A crane's lifting eye hangs on a pin inside a steel link, and the pin is drawn out through a round hatch of 160 mm in the link's end wall. This part closes the hatch. The wall is flat, 13 mm thick and about 10° off upright, with four M6 threads on a circle of 190 mm around the hatch. Nothing inside touches the cover and it carries no load, but it must keep rain and grit off the pin and bear being knocked by slings. It comes off for each inspection. There is a hatch at both ends of the four links, so 48 covers are used a year.

With no load to carry, a flat disc is enough. It is laser-cut from 3 mm DC01 sheet, which is stiff enough over a 160 mm opening to take a knock from a sling and cheap to replace if it is bent.

The disc is 210 mm across. It laps the wall by 25 mm all round the hatch, so water running down the wall passes over the edge of the opening. The screw circle lies 10 mm inside the rim.

Four 6.6 mm holes clear the M6 screws. They are evenly spaced, so the cover goes on in any of four positions and either way round. The screws clamp it flat on the wall. Paint protects both faces and the cut edge.

The model, in CadQuery:

```python
"""Pin cover."""

import math
import cadquery as cq

T3 = 3.04
CLEAR = {3: 3.2, 4: 4.5, 6: 6.6, 10: 11, 12: 13.5, 16: 17.5, 20: 22, 24: 26}  # clearance holes, ISO 273
PIN_HATCH = (160, 190, 210)


def corners(w, h):
    return [(i * w / 2, j * h / 2) for i in (-1, 1) for j in (-1, 1)]


def bolt_circle(pcd):
    return corners(pcd / math.sqrt(2), pcd / math.sqrt(2))


d = PIN_HATCH[2]
t = T3
hole = CLEAR[6]
places = bolt_circle(PIN_HATCH[1])

result = (
    cq.Workplane("XY")
    .circle(d / 2)
    .extrude(t)
    .faces(">Z")
    .workplane()
    .pushPoints(places)
    .hole(hole)
)
```
